- Keeps water out where a motor's power leads enter under their socket: IP67, with oil mist about.
- Datum: centre of the lead slot, on the housing's flat seat.
- Housing: slot 14 x 7 with corners of 2.5.
- Socket: a pocket 17.8 x 10.8 with corners of 4.4, 1.2 deep, closes on the seat metal to plastic.
- A skirt of the socket, 13.8 x 6.8 with corners of 2.4, passes through the gasket into the slot.
- Two small screws, 11 either side of the centre, pull the socket down.
- 20,000 a year.

The socket closes hard on its seat, so the gasket's free thickness alone sets the squeeze. At 1.5 in a pocket of 1.2 it is pressed by 20%, enough to seal on a faced seat and little enough for two small screws.

Rubber changes shape but not volume, so the groove must not be full. The section is 1.3 wide. Pocket and skirt leave about 104 mm³ and the gasket has 83, a fill of 79%.

The opening is 14.2 x 7.2. It clears the skirt by 0.2 all round, so the gasket drops on without stretching, and lies just outside the slot's edge, fully on metal. As the skirt blocks the way in, the gasket bulges outward, where the pocket has 0.5 to spare. Nitrile stands the oil. It is pressed and cured in a mould, which gives clean edges on so narrow a ring.

The model, in CadQuery:

```python
"""Power gasket."""

import cadquery as cq

SOCKET_GASKET_T = 1.5
SEAL_W = 1.3
SEAL_INSET = 0.1
LEAD_SLOT_L = 14
LEAD_SLOT_W = 7
LEAD_SLOT_R = 2.5
LEAD_SLOT = (LEAD_SLOT_L, LEAD_SLOT_W, LEAD_SLOT_R)


def around(opening, margin):
    """The block that lies so far outside an opening of (length, width, corner radius)."""
    length, width, radius = opening
    return (
        cq.Workplane("XY")
        .rect(length + 2 * margin, width + 2 * margin)
        .extrude(SOCKET_GASKET_T)
        .edges("|Z")
        .fillet(radius + margin)
    )


opening = LEAD_SLOT

gasket = around(opening, SEAL_INSET + SEAL_W).cut(around(opening, SEAL_INSET))

result = gasket
```
